The drum of a hub motor wheel, between the solid tyre outside and the magnet ring inside. A cover closes each side.

Heights count from the tyre's mid-plane; the axle side is negative.

- Magnet ring: steel, 113.1 mm across, 28.8 mm long, centred. It goes in cold from the axle side and must stop in place. Its last 8 mm, at the axle end, has a straight knurl that takes the torque, since only about 0.03 mm of the press is left at 80 °C.
- Covers seat at -19 and +19. Their spigots are 4.3 mm long, 113.96 mm across on the axle side and 110.96 on the other, each with an O-ring.
- Six M4 screws a side, on a 123 mm circle, reach 7.7 mm in on the axle side and 8.5 mm on the other.
- Tyre: rubber, bore 129.7 mm, with six grooves of 2.5 mm radius centred on a 127.4 mm circle, in line with the screws.
- It carries 750 N, 2,250 N in a knock, and 18 N m. It runs at up to 80 °C.
- Yearly need: 20,000.

Die-cast A380 suits a thin-walled ring at this volume. The outside is 131 mm at the mid-plane and falls 1 degree to each side, so the tool parts there. It stretches the tyre's bore by about 1 mm.

All bores are cut in one chucking, so ring and covers share an axis. They step down from the axle side: 114, 113 and 111 mm. The steel ring passes the first without touching the O-ring's seat, presses into the second and stops on the step to the third.

Pockets from both sides leave a 4 mm web in the middle, an outer wall of 2.3 mm at its thinnest, and six bosses 7 mm wide. The M4 threads run 10.5 mm deep, so no screw reaches the end.

A rib outside each boss stands 1.2 mm proud. It fits the tyre's groove, and adds metal round the screw hole.

The model, in CadQuery:

```python
"""Rotor shell."""

import math
import cadquery as cq

SHELL_D = 131
SHELL_W = 38
SHELL_WALL = 2.3
SHELL_WEB = 4
SHELL_DRAFT = 1
POCKET_DRAFT = 2
SHELL_MOUTH = 114  # the back iron passes the O-ring's seat without touching it
SHELL_BORE = 113
SHELL_STEP_BORE = 111
SCREWS = 6
SCREW_PCD = 123
SCREW_D = 4
SCREW_TAP_DEPTH = 10.5
SCREW_DRILL_DEPTH = 12.5
SCREW_BOSS_W = 7
TYRE_KEY_D = 5
TYRE_KEY_PCD = 128.4
LEAD_IN = 0.5
SHEET_T = 0.5
SHEETS = 56
CORE_L = SHEETS * SHEET_T
IRON_LIP_T = 0.8
IRON_L = CORE_L + IRON_LIP_T
SEAT_H = SHELL_W / 2


def tan(degrees):
    return math.tan(math.radians(degrees))


def polar(radius, degrees):
    return cq.Vector(radius * math.cos(math.radians(degrees)), radius * math.sin(math.radians(degrees)), 0)


def turned(outline):
    """A solid of revolution about z from (radius, z) corners."""
    return cq.Workplane("XZ").polyline(outline).close().revolve(360, (0, 0, 0), (0, 1, 0))


def ring(body, radius, start_angle=0, z=0):
    """One copy of the body per screw, evenly spaced about z."""
    return (
        cq.Workplane("XY", origin=(0, 0, z))
        .polarArray(radius, start_angle, 360, SCREWS)
        .eachpoint(lambda loc: body.val().moved(loc), True)
    )


def tapped_hole(d, pitch, thread, drilled):
    """A blind tapped hole below z = 0, with its chamfer and the drill's point."""
    core = (d - pitch) / 2
    return turned([(0, 0), (d / 2 + 0.2, 0), (d / 2, -0.2), (d / 2, -thread), (core, -thread), (core, -drilled), (0, -drilled - core * tan(31))])


def shell_pocket():
    """The cored pocket between two screw bosses, open at +z and centred on +x."""
    lean = (SEAT_H - SHELL_WEB / 2) * tan(POCKET_DRAFT)
    apex = cq.Vector((SCREW_BOSS_W / 2 + lean) / math.sin(math.pi / SCREWS), 0, 0)
    floor = (
        cq.Sketch()
        .circle(SHELL_D / 2 - SEAT_H * tan(SHELL_DRAFT) - SHELL_WALL - lean)
        .circle(SHELL_BORE / 2 + SHELL_WALL + lean, mode="s")
        .polygon([apex, apex + polar(SHELL_D, -180 / SCREWS), apex + polar(SHELL_D, 180 / SCREWS), apex], mode="i")
        .clean()
        .vertices()
        .fillet(1)
        .reset()
    )
    return (
        cq.Workplane("XY", origin=(0, 0, SHELL_WEB / 2))
        .placeSketch(floor)
        .extrude(SEAT_H, taper=-POCKET_DRAFT)
        .faces("<Z")
        .edges()
        .fillet(0.7)
    )


def shell_drum(half=SEAT_H):
    """The shell with its drafted outside, tyre keys and pockets, before it is bored and tapped."""
    drop = half * tan(SHELL_DRAFT)
    barrel, key = (turned([(0, -half), (d / 2 - drop, -half), (d / 2, 0), (d / 2 - drop, half), (0, half)]) for d in (SHELL_D, TYRE_KEY_D))
    pockets = ring(shell_pocket(), 0, 180 / SCREWS)
    return (
        barrel.union(ring(key, TYRE_KEY_PCD / 2))
        .cut(pockets)
        .cut(pockets.rotate((0, 0, 0), (1, 0, 0), 180))
    )


SHELL_INSIDE = [(SHELL_MOUTH / 2 + LEAD_IN, -SEAT_H), (SHELL_MOUTH / 2, LEAD_IN - SEAT_H), (SHELL_MOUTH / 2, -IRON_L / 2), (SHELL_BORE / 2, LEAD_IN - IRON_L / 2),
                (SHELL_BORE / 2, IRON_L / 2), (SHELL_STEP_BORE / 2, IRON_L / 2), (SHELL_STEP_BORE / 2, SEAT_H - LEAD_IN), (SHELL_STEP_BORE / 2 + LEAD_IN, SEAT_H)]

hole = tapped_hole(SCREW_D, 0.7, SCREW_TAP_DEPTH, SCREW_DRILL_DEPTH)
holes = ring(hole, SCREW_PCD / 2, z=SEAT_H)

result = (
    shell_drum()
    .cut(turned([(0, -SEAT_H), *SHELL_INSIDE, (0, SEAT_H)]))
    .cut(holes)
    .cut(holes.rotate((0, 0, 0), (1, 0, 0), 180))
)
```
